Design the thigh of a 17 kg walking robot, between hip and knee. Zero is the middle of the knee axis, which is x; z is up.

The hip drive's flange looks down at z = 71: nose 44 across, six M4 on a 38 circle starting on x, and 3 mm dowels at y = ±19. The knee drive's flange faces +x at x = 33, with the same screws starting on y and dowels at z = ±19, which stand 3 out. Its case turns with the shank, within 36 of the axis. At the other end a 9.96 mm stub ends at x = -32.5. A bearing cup comes over it from outside: body 23.96, rim 39 x 2, three M2.5 screws at radius 15.5.

The finished shank must come in from below, shifted 3.5 toward -x to pass the dowels. Two cable saddles, one M2.5 each, hang inside the top at y = ±13. Peak torque is 36 N m at either drive. 200 a year, indoors.

Two supports for the knee and one flange above make a U: 76 wide, 50 deep, with 5 mm cheeks. If the driven cheek takes the knee's 36 N m alone, its 5 x 50 section sees 36,000 / 2,083 = 17 MPa.

The shank's way in shapes the other cheek. Shifted by 3.5, the stub reaches x = -36, into the metal between -33 and -38. An 11 mm slot, open at the bottom, lets it pass. The cup then closes a 24 mm bore over the slot, with its rim sunk flush.

The top is 5 thick, with a raised rim 49 across that centres the hip flange and gives its screws 6 mm of grip. Their heads are countersunk from inside.

I mill it in one piece from 6061-T6, since a joint at the corners would need screws where the bending is. Cheeks and top are finished while the block is solid, and the gap is cut last, so that thin walls don't chatter.

CAD program (CadQuery, mm):

```python
"""Thigh fork. A U from the hip yaw flange to the knee, whose axis is x: flange on +x, idler cup on -x.
With the cup off, the shank shifts off its dowels and drops out through the slot."""

import math
import cadquery as cq

KNEE_Z = 253
HIP_Z = 446
LEAD = 0.3  # lead-in chamfer
PRESS = 0.02
END_PLAY = 0.2
CLEARANCE = {2: 2.2, 2.5: 2.9, 3: 3.4, 4: 4.5, 5: 5.5}
SUNK_HEAD = 2.24  # ISO 10642, times the thread
PILOT = 1  # the flange in its link
PILOT_RIM = 2
RING_NUT_PITCH = 0.5

# The large module
LARGE_LENGTH = 57
LARGE_HUB = 45  # the flange, and the bore of its bearing
LARGE_BOLT, LARGE_BOLT_R, LARGE_BOLT_ANGLES = 4, 19, (0, 60, 120, 180, 240, 300)
LARGE_DOWEL, LARGE_DOWEL_R, LARGE_DOWEL_ANGLES = 3, 19, (90, 270)
LARGE_PILOT = LARGE_HUB - 2 * RING_NUT_PITCH  # the flange's nose, over which the ring nut passes
LARGE_BOSS = LARGE_HUB + 2 * PILOT_RIM  # the rim with which a link sits on the flange

FLANGE_GRIP = 6  # a link's thickness over a flange
HIP_PLATE_L = 61
YAW_MOUNT_T = 4
THIGH_TOP = HIP_Z - HIP_PLATE_L - YAW_MOUNT_T - LARGE_LENGTH - KNEE_Z  # the yaw flange over the knee
THIGH_W, THIGH_DEPTH, THIGH_T, THIGH_R, THIGH_CHAMFER = 76, 50, 5, 10.5, 1.2
KNEE_SLOT = 11  # lets the idler's stub into the fork from below
KNEE_CUP_D, KNEE_CUP_RIM, KNEE_CUP_SCREWS = 24, (39, 2), (15.5, (90, 210, 330))  # screws: radius, angles
MOUNT_SCREW = (2.5, 5)
THIGH_ANCHOR_Y = 13
BOTH = (1, -1)


def on_circle(r, angles):
    return [(r * math.cos(math.radians(a)), r * math.sin(math.radians(a))) for a in angles]


top = THIGH_TOP - PILOT
bolts = on_circle(LARGE_BOLT_R, LARGE_BOLT_ANGLES)
dowels = on_circle(LARGE_DOWEL_R, LARGE_DOWEL_ANGLES)

inside = (
    cq.Workplane("XY")
    .box(THIGH_W - 2 * THIGH_T, THIGH_DEPTH, 2 * (top - THIGH_T))
    .edges("|Y")
    .fillet(THIGH_R - THIGH_T)
)
bevelled = (
    cq.Workplane("YZ", origin=(-THIGH_W / 2, 0, top))
    .slot2D(2 * top + THIGH_DEPTH, THIGH_DEPTH, 90)
    .extrude(THIGH_W)
    .faces("<X or >X")
    .edges()
    .chamfer(THIGH_CHAMFER)
)
fork = (
    cq.Workplane("XY")
    .box(THIGH_W, THIGH_DEPTH, 2 * top)
    .edges("|Y")
    .fillet(THIGH_R)
    .cut(inside)
    .intersect(bevelled)
)

# Yaw flange: boss and pilot
boss = (
    cq.Workplane("XY", origin=(0, 0, top))
    .circle(LARGE_BOSS / 2)
    .extrude(2 * PILOT)
)
fork = (
    fork.union(boss)
    .copyWorkplane(cq.Workplane("XY", origin=(0, 0, THIGH_TOP + PILOT)))
    .hole(LARGE_PILOT, PILOT)
    .faces(">Z")
    .edges(cq.selectors.RadiusNthSelector(0))
    .chamfer(LEAD)
)

# Yaw flange: screws from inside the fork, dowels and mount threads from above
underside = cq.Plane(origin=(0, 0, THIGH_TOP - FLANGE_GRIP), xDir=(1, 0, 0), normal=(0, 0, -1))
fork = (
    fork.copyWorkplane(cq.Workplane(underside))
    .pushPoints(bolts)
    .cskHole(CLEARANCE[LARGE_BOLT], SUNK_HEAD * LARGE_BOLT, 90, FLANGE_GRIP)
    .copyWorkplane(cq.Workplane("XY", origin=(0, 0, THIGH_TOP)))
    .pushPoints(dowels)
    .hole(LARGE_DOWEL + PRESS, FLANGE_GRIP)
    .copyWorkplane(cq.Workplane("XY", origin=(0, 0, THIGH_TOP)))
    .pushPoints([(0, j * THIGH_ANCHOR_Y) for j in BOTH])
    .hole(MOUNT_SCREW[0], FLANGE_GRIP)
)

# Knee flange
knee_flange = cq.Workplane("YZ", origin=(THIGH_W / 2, 0, 0))
fork = (
    fork.copyWorkplane(knee_flange)
    .pushPoints(bolts)
    .cskHole(CLEARANCE[LARGE_BOLT], SUNK_HEAD * LARGE_BOLT, 90, THIGH_T)
    .copyWorkplane(knee_flange)
    .pushPoints(dowels)
    .hole(LARGE_DOWEL + PRESS, THIGH_T)
)

# Idler cup: rim, seat, slot and screws
slot = (
    cq.Workplane("XY")
    .box(THIGH_W / 2, KNEE_SLOT, THIGH_DEPTH, centered=(False, True, False))
    .translate((-THIGH_W / 2, 0, -THIGH_DEPTH))
)
fork = (
    fork.copyWorkplane(cq.Workplane("ZY", origin=(-THIGH_W / 2, 0, 0)))
    .hole(KNEE_CUP_RIM[0] + END_PLAY, KNEE_CUP_RIM[1])
    .copyWorkplane(cq.Workplane("ZY", origin=(KNEE_CUP_RIM[1] - THIGH_W / 2, 0, 0)))
    .cskHole(KNEE_CUP_D, KNEE_CUP_D + 2 * LEAD, 90, THIGH_T)
    .cut(slot)
    .copyWorkplane(cq.Workplane("YZ", origin=(-THIGH_W / 2, 0, 0)))
    .pushPoints(on_circle(*KNEE_CUP_SCREWS))
    .circle(2.5 / 2)
    .cutBlind(THIGH_T)
)

result = fork
```
